A robot arm in a vacuum chamber is turned by a 40 mm shaft that comes up through the chamber's floor. We need the part between floor and bearing housing that keeps air out and both in line. Heights count from the underside of the floor.

The floor has a 70 mm bore, 30 mm deep, and six M6 threads on a 110 mm circle. The housing's top face lies at −10. It is 130 mm across, has clearance holes on the same circle, and a bore of 67.99 mm. In that bore the upper ball bearing's outer ring, 68 mm outside and about 59 mm inside, ends at −13 and must be held down.

The shaft seal is a bought one, 40 x 52 x 7, with vacuum above and room air below. The shaft turns slowly, through half a turn. Twelve a year.

Three fits share one axis here: the floor, the housing and the shaft seal. That makes it a turned part, and 6061 is clean enough in vacuum and light.

A 10 mm flange, 130 mm across like the housing, fills the space between the faces. Above it a spigot of 69.96 mm enters the floor's bore by 12 mm. Below it a 3 mm spigot of 67.95 mm enters the housing, and its end holds the bearing's outer ring down.

The shaft seal goes into a 52 mm seat from below, against a shoulder at −1. Air pressure comes from that side, so it presses the seal home. Above the shoulder the bore is 42 mm, 1 mm clear of the shaft all round.

An O-ring of 3.5 mm cord seals against the floor. Its groove has a mean diameter of 85.5 mm and is 2.6 mm deep, a squeeze of a quarter. The six 6.6 mm holes lie outside it, so the screws need no seals.

The part in FreeCAD (millimetres):

```python
"""Seal plate."""

import FreeCAD as App
import Part
from FreeCAD import Vector
from math import cos, radians, sin

CLEAR = {3: 3.4, 4: 4.5, 5: 5.5, 6: 6.6, 8: 9, 10: 11}  # clearance holes by thread
BEARING_FIT = 0.01
PILOT_PLAY = 0.04


def circle(d, count, start=0):
    return [(d / 2 * cos(radians(start + k * 360 / count)), d / 2 * sin(radians(start + k * 360 / count))) for k in range(count)]


def turned(profile):
    """Revolves a closed profile of (radius, height) about the z axis; a third number chamfers that corner."""
    points = []
    for k, (r, z, *size) in enumerate(profile):
        corner = Vector(r, 0, z)
        if size:
            for neighbour in (profile[k - 1], profile[(k + 1) % len(profile)]):
                along = Vector(neighbour[0], 0, neighbour[1]) - corner
                points.append(corner + along * (size[0] / along.Length))
        else:
            points.append(corner)
    section = Part.Face(Part.makePolygon(points + points[:1]))
    return section.revolve(Vector(0, 0, 0), Vector(0, 0, 1), 360)


BEARINGS = {686: (6, 13, 5), 6800: (10, 19, 5), 6802: (15, 24, 5), 6001: (12, 28, 8), 6008: (40, 68, 15)}


def seat(code):
    return BEARINGS[code][1] - BEARING_FIT  # M7


GROOVE_DEPTH = 0.75
GROOVE_WIDTH = 1.3
CORD = 3.5


def groove(d, cord, face):
    depth = GROOVE_DEPTH * cord
    base = Vector(0, 0, face - depth)
    outer = Part.makeCylinder((d + GROOVE_WIDTH * cord) / 2, depth, base)
    inner = Part.makeCylinder((d - GROOVE_WIDTH * cord) / 2, depth, base)
    return outer.cut(inner)


ARM_PORT, ARM_BOLTS, ARM_SEAL = 70, circle(110, 6, 30), 85.5
SEAL_PLATE_T = 10
PILOT_H = 3
SWING_SEAL = (40, 52, 7)


def make_seal_plate():
    """One spigot centres it in the chamber's floor; the other centres the housing, and holds the bearing's outer ring down."""
    upper, lower, foot = (ARM_PORT - PILOT_PLAY) / 2, (seat(6008) - PILOT_PLAY) / 2, -SEAL_PLATE_T - PILOT_H
    plate = turned([(SWING_SEAL[1] / 2, -SEAL_PLATE_T, 1), (31, -SEAL_PLATE_T), (31, foot), (lower, foot, 0.5), (lower, -SEAL_PLATE_T), (65, -SEAL_PLATE_T, 0.5), (65, 0, 0.5),
                    (upper, 0), (upper, 12, 1), (21, 12), (21, -1), (SWING_SEAL[1] / 2, -1)])
    plate = plate.cut(groove(ARM_SEAL, CORD, 0))
    holes = [Part.makeCylinder(CLEAR[6] / 2, SEAL_PLATE_T, Vector(x, y, -SEAL_PLATE_T)) for x, y in ARM_BOLTS]
    return plate.cut(holes)


result = make_seal_plate()
Part.show(result)
```
